In the base of a robot arm, a plastic cable conduit 54 mm across rolls in a loop as the arm swings ±180°. It must not rub on the rough cast floor. Design what it slides on. Datum: the swing axis, angles from straight ahead.

- The floor is flat, 636 mm in radius. At the rear its two corners are cut off, from (-260, ±580) to (-424, ±312) mm, leaving a passage 624 mm wide.
- A pedestal 480 mm across stands in the middle.
- The conduit's centre line runs at 282 mm radius all round, and at 565 to 608 mm from 255° through 0° to about 52°. The loop between them stays ahead of the axis.
- A cable clamp stands at 565 mm radius, 255°, on a pad 128 mm long radially, 26 wide and 4 high.
- The floor may be drilled and tapped.
- Dry and dusty; 600 a year.

The conduit touches the floor on lines between 282 and 608 mm radius, so a flat ring under that band is enough. I cut it from 2.28 mm acetal sheet, which slides well against a plastic conduit without grease. It is not simple to replace: it is a closed ring round the pedestal, which carries the arm, so the arm must first be lifted off and the conduit unclamped.

The ring runs from a 500 mm hole to 626 mm radius. That leaves about 10 mm to the pedestal and the wall, so casting scatter can't make it buckle. Its rear corners follow the floor's. A slot 36 mm wide, open to the edge, lets the clamp's pad through with 5 mm on each side.

Screw heads must stay out of the conduit's way. Three M6 holes at 380 mm radius, at 135°, 180° and 225°, lie behind the loop and outside the inner run. The outline is flat and has no fitted edges, so laser cutting finishes it in one step and needs no tool.

The model, in build123d:

```python
"""Glide plate."""

import math
from functools import cache
from typing import NamedTuple
from build123d import *

LEAD_IN = 0.8
SHEET = 2.28
CLEARANCE = {3: 3.4, 4: 4.5, 5: 5.5, 6: 6.6, 8: 9, 10: 11, 12: 13.5, 16: 17.5, 20: 22}
DRUM_R = 646
DRUM_NOTCH = -267
DUCT_HALF = 322
DUCT_X = -430
BOX_BACK = -850
PEDESTAL_D = 480
GLIDE_BOLTS = (380, (135, 180, 225))
CLAMP_HALF = 62
LOWER_CLAMP_AT = (565, 255)
ADD = Mode.ADD
CUT = Mode.SUBTRACT


def polar(radius, angle):
    return radius * math.cos(math.radians(angle)), radius * math.sin(math.radians(angle))


def area_of(points):
    """Positive if the corners run counter-clockwise."""
    return sum(a[0] * b[1] - a[1] * b[0] for a, b in zip(points, points[1:] + points[:1])) / 2


def inset(points, by):
    """A polygon with its sides moved inward: all by one distance, or each by its own."""
    sides = [(Vector(*a), (Vector(*b) - Vector(*a)).normalized()) for a, b in zip(points, points[1:] + points[:1])]
    inward = math.copysign(1, area_of(points))
    lines = [(a + Vector(-u.Y, u.X) * (inward * d), u) for (a, u), d in zip(sides, by if isinstance(by, list) else [by] * len(points))]
    return [tuple(p + u * ((q - p).cross(v).Z / u.cross(v).Z))[:2] for (p, u), (q, v) in zip(lines[-1:] + lines[:-1], lines)]


def broken(points):
    """Each corner of a polygon as the points that stand for it: one; two for a chamfer, "C1"; three for a radius, "R8"."""
    out = []
    for before, here, after in zip(points[-1:] + points[:-1], points, points[1:] + points[:1]):
        corner = Vector(*here[:2])
        if len(here) == 2:
            out.append([corner])
            continue
        a, b, size = (Vector(*before[:2]) - corner).normalized(), (Vector(*after[:2]) - corner).normalized(), float(here[2][1:])
        half = math.radians(a.get_angle(b)) / 2
        if here[2][0] == "C":
            out.append([corner + a * size, corner + b * size])
        else:
            out.append([corner + a * (size / math.tan(half)), corner + (a + b).normalized() * (size / math.sin(half) - size), corner + b * (size / math.tan(half))])
    return out


def outline(points, radius=0):
    """A face from its corners; with a radius, all of them are rounded."""
    points = points if area_of(points) > 0 else points[::-1]
    corners, edges = broken([(*p[:2], f"R{radius}") if radius and len(p) == 2 else p for p in points]), []
    for here, after in zip(corners, corners[1:] + corners[:1]):
        if len(here) > 1:
            edges.append(Edge.make_line(*here) if len(here) == 2 else Edge.make_three_point_arc(*here))
        if (after[0] - here[-1]).length > 1e-6:
            edges.append(Edge.make_line(here[-1], after[0]))
    return Face(Wire(edges))


def disc(diameter, x=0, y=0):
    return Face(Wire.make_circle(diameter / 2, Plane((x, y, 0))))


def rectangle(x0, x1, y0, y1, radius=0):
    return outline([(x0, y0), (x1, y0), (x1, y1), (x0, y1)], radius)


def prism(face, start, end, at=Plane.XY, mode=ADD, draft=0):
    """Extrudes an outline along the plane's normal; with draft it narrows toward the end."""
    solid = extrude(face, abs(end - start), dir=(0, 0, 1), taper=draft, mode=Mode.PRIVATE).solid()
    add((solid if end > start else solid.mirror(Plane.XY)).moved(at.offset(start).location), mode=mode)


def section_of(profile):
    """A profile of (diameter, z) as corners of (radius, z)."""
    return [(p[0] / 2, *p[1:]) for p in profile]


def turn(profile, at=Plane.XY, mode=ADD):
    """Revolves a profile of (diameter, z) about the plane's normal."""
    revolve(Plane(at.origin, at.x_dir, -at.y_dir) * outline(section_of(profile)), Axis(at.origin, at.z_dir), mode=mode)


def rod(diameter, start, end, at=Plane.XY, mode=ADD, draft=0):
    turn([(0, start), (diameter, start), (diameter - 2 * abs(end - start) * math.tan(math.radians(draft)), end), (0, end)], at, mode)


class Holes(NamedTuple):
    """Drilled from the planes' side, with a thread of that pitch, reamed, or under a counterbore (diameter, depth)."""
    places: list
    d: float
    depth: float
    pitch: float = 0
    head: tuple = (0, 0)
    reamed: bool = False

    @property
    def drill(self):
        return math.floor((self.d - self.pitch) * 10 + 0.51) / 10 if self.pitch else self.d - (0.3 if self.d < 13 else 0.5) * self.reamed

    @property
    def drill_depth(self):
        return self.depth + (2.5 * self.pitch if self.pitch else 1.5)

    @property
    def point(self):
        return self.drill / 2 * math.tan(math.radians(20)) if self.drill <= 25 else 0


class Seat(NamedTuple):
    """A stepped bore of (diameter, depth), with a lead-in at the step that fits."""
    at: Plane
    steps: list


class DeepSeat(NamedTuple):
    """A bore too deep for an end mill, swept out with a disc cutter."""
    at: Plane
    d: float
    depth: float


class Spigot(NamedTuple):
    """A machined pilot that stands on a land."""
    at: Plane
    d: float
    height: float


def hole_profile(hole):
    (head, sink), above = hole.head, 4
    top = [(head, above), (head, -sink), (hole.d, -sink)] if sink else [(hole.d, above)]
    step = [(hole.d, -hole.depth), (hole.drill, -hole.depth)] if hole.drill < hole.d else []
    return [(0, above), *top, *step, (hole.drill, -hole.drill_depth), (0, -hole.drill_depth - hole.point)]


def fit_of(seat):
    """The step of a seat that takes a part, below any spot face: its diameter, and the depths at which it starts and ends."""
    starts = [0] + [depth for _, depth in seat.steps]
    return next((diameter, start, end) for (diameter, end), start in zip(seat.steps, starts) if end - start > 4)


def seat_profile(seat):
    points, level = [], 0
    for diameter, depth in seat.steps:
        lead_in = LEAD_IN * (diameter == fit_of(seat)[0])
        points += [(diameter + 2 * lead_in, -level)] + [(diameter, -level - lead_in)] * (lead_in > 0) + [(diameter, -depth)]
        level = depth
    return [(0, 0.5), (points[0][0], 0.5), *points[fit_of(seat)[1] > 0:], (0, -level)]


def machine(cuts):
    """Gives the part its spigots, seats and holes."""
    for cut in cuts:
        if isinstance(cut, Spigot):
            turn([(0, 0), (cut.d, 0), (cut.d, cut.height, f"C{LEAD_IN}"), (0, cut.height)], cut.at)
    for cut in cuts:
        if isinstance(cut, Seat):
            turn(seat_profile(cut), cut.at, CUT)
        if isinstance(cut, DeepSeat):
            rod(cut.d, 0, -cut.depth, cut.at, CUT)
    drills = [(Solid.revolve(Plane.XZ * outline(section_of(hole_profile(cut))), 360, Axis.Z), cut.places) for cut in cuts if isinstance(cut, Holes)]
    if drills:
        add([drill.moved(at.location) for drill, places in drills for at in places], mode=CUT)


GLIDE_SCREWS = [polar(GLIDE_BOLTS[0], angle) for angle in GLIDE_BOLTS[1]]


def drum_outline(wall=0):
    """A circle, cut back to the duct on both sides."""
    edge = math.sqrt(DRUM_R**2 - DRUM_NOTCH**2)
    notch = inset([(DRUM_NOTCH + 0.3 * (DRUM_NOTCH - DUCT_X), edge + 0.3 * (edge - DUCT_HALF)), (DUCT_X, DUCT_HALF), (BOX_BACK, DUCT_HALF), (BOX_BACK, 2 * DRUM_R)], -wall)
    return (disc(2 * (DRUM_R - wall)) - outline(notch) - outline([(x, -y) for x, y in notch])).face()


def sheet_of(face, thickness, cuts=()):
    with BuildPart() as sheet:
        prism(face, 0, thickness)
        machine(cuts)
    return sheet.part


def pierced(face, *holes):
    """An outline less round holes, each set given as its diameter and its places."""
    return (face - [disc(d, *point) for d, points in holes for point in points]).face()


def glide_plate_outline():
    """The conduit slides on it, not on the casting."""
    gap = Rot(0, 0, LOWER_CLAMP_AT[1]) * rectangle(LOWER_CLAMP_AT[0] - CLAMP_HALF - 8, DRUM_R, -18, 18, 4)
    return pierced((drum_outline(20) - gap).face(), (PEDESTAL_D + 20, [(0, 0)]), (CLEARANCE[6], GLIDE_SCREWS))


@cache
def make_glide_plate():
    return sheet_of(glide_plate_outline(), SHEET)


result = make_glide_plate()
```
